Spilt drink, up to 0.4 litre, must stay in the cabin of a delivery robot and not run out under its door. The cabin is a white ABS liner, open at the front: from the door's upright axis its rear wall is 125 mm back, where the side walls are 292 mm apart and the floor is at height zero; toward the front the walls spread and the floor falls by 0.7° each, the lower corners' radius grows from 10 mm at the rear to 13 mm at the mouth, and the front edge is an arc of 212 mm radius about the axis. The door's inner face turns at 214 mm radius, guests lift orders over this barrier, the robot also drives forward down ramps of 1:12 and brakes at up to 2 m/s², and 2,000 are needed a year.

The floor falls forward, so liquid collects at the open mouth and a low dam there is enough on the level. With its top 3.5 mm above the floor's rear edge, some 93,000 mm² of floor and a mean depth of 5.4 mm, it would hold 0.5 litre.

On a ramp so low a dam fails: down 1:12 the liquid gathers in a wedge only 79 mm long behind it, and under 0.06 litre stays in. Full braking is harder still, as 2 m/s² tilts the liquid 1:5. So the top lies 27.5 mm above the floor's rear edge. At the front the floor is about 4 mm lower, so the dam stands 31.6 mm high in the middle, and an order still lifts over it easily. At full braking the wedge is then 146 mm long and holds about 0.5 litre, and on that ramp the dam keeps more. As the wheels' braking force has the same limit on the ramp, braking there tilts the liquid no further against the floor. A top 12 mm lower would keep under 0.2 litre at full braking. The first surge can throw the liquid higher still, so 0.4 litre must also be tried in the cabin at full braking.

I mould it in ABS like the liner, so the two can be cemented and the joint sealed in one step. It is an arc with an outer radius of 210.7 mm, which keeps it inside the liner's edge and over 2 mm from the door.

Its underside follows the liner's floor and corners with 0.05 mm for the cement. The section is 4 mm thick at the top and tapers to 3.3 mm at the floor, and above the corners the ends draw in downward by 0.5°, which lets it leave a simple two-part mould. That leaves 0.1 to 0.25 mm between the ends and the liner's walls, so I use a thick ABS cement that fills such a gap.

The part in build123d (millimetres):

```python
"""Cabin lip. Cemented across the liner's front edge, it makes a tray of the floor.

Z counts from the ground, and the floor's rear edge lies at 502.5; the door's axis is the Z axis, and the front is toward -Y.
"""

import math
from build123d import *

LEAN = 2  # body and door narrow upward by this angle
DOOR_R = 205
DOOR_TOP = 864
CABIN_W, CABIN_H, CABIN_Z, CABIN_BACK, CABIN_ROUND, CABIN_DRAFT = 292, 323, 664, 125, 10, 0.7
LIP_TOP, LIP_T = 530, 4  # even at full braking, the lip keeps half a litre in the cabin, where it can be wiped out
DOOR_HALF = 50
KEEP = Mode.INTERSECT


def tan(degrees):
    return math.tan(math.radians(degrees))


def ahead(y, z=0, x=0):
    """An upright plane that faces forward."""
    return Plane((x, y, z), (1, 0, 0), (0, -1, 0))


def contour(corners, closed=True):
    """Lines through corners (u, v); a corner (u, v, r) is rounded."""
    points, runs = [Vector(c[:2]) for c in corners], []
    for k, (corner, p) in enumerate(zip(corners, points)):
        if len(corner) < 3:
            runs.append([p])
            continue
        a, b = (points[k - 1] - p).normalized(), (points[(k + 1) % len(points)] - p).normalized()
        half = math.acos(a.dot(b)) / 2
        reach, rise = corner[2] / math.tan(half), corner[2] / math.sin(half) - corner[2]
        runs.append([p + a * reach, p + (a + b).normalized() * rise, p + b * reach])
    found = []
    for k, run in enumerate(runs):
        if len(run) == 3:
            found.append(Edge.make_three_point_arc(*run))
        if (closed or k + 1 < len(runs)) and (run[-1] - runs[(k + 1) % len(runs)][0]).length > 1e-6:
            found.append(Edge.make_line(run[-1], runs[(k + 1) % len(runs)][0]))
    return found


def outline(corners):
    face = Face(Wire(contour(corners)))
    return face if face.normal_at().Z > 0 else -face


def turned(corners, first=0, last=360, y=0):
    """A section of (radius, z) swung about an upright axis; angles count from straight ahead."""
    return Pos(0, y) * Rot(0, 0, first - 90) * Solid.revolve(Plane.XZ * outline(corners), last - first, Axis.Z)


def flared(plane, width, height, radius, depth, draft):
    """A rounded pad that widens by the draft angle as it leaves the plane."""
    with BuildPart() as pad:
        with BuildSketch(plane):
            RectangleRounded(width, height, radius)
        extrude(amount=depth, taper=-draft)
    return pad.part


def door_radius(z):
    return DOOR_R + (DOOR_TOP - z) * tan(LEAN)


def cabin_form(out=0):
    return flared(ahead(CABIN_BACK + out, CABIN_Z), CABIN_W + 2 * out, CABIN_H + 2 * out, CABIN_ROUND + out, 380 + 2 * out, CABIN_DRAFT)


outer, low = door_radius(LIP_TOP) - 6, LIP_TOP - 34  # from below the floor's front edge
with BuildPart() as lip:
    add(turned([(outer - LIP_T + 0.4, low), (outer - 0.4, low), (outer, LIP_TOP), (outer - LIP_T, LIP_TOP)], -DOOR_HALF, DOOR_HALF))
    for side in (-1, 1):  # the ends follow the liner's walls, and draw in downward to leave the mould
        split(bisect_by=Plane((side * (CABIN_W / 2 - 0.1), CABIN_BACK, LIP_TOP), z_dir=(-side, -tan(CABIN_DRAFT), tan(0.5))))
    add(cabin_form(-0.05), mode=KEEP)

result = lip.part
```
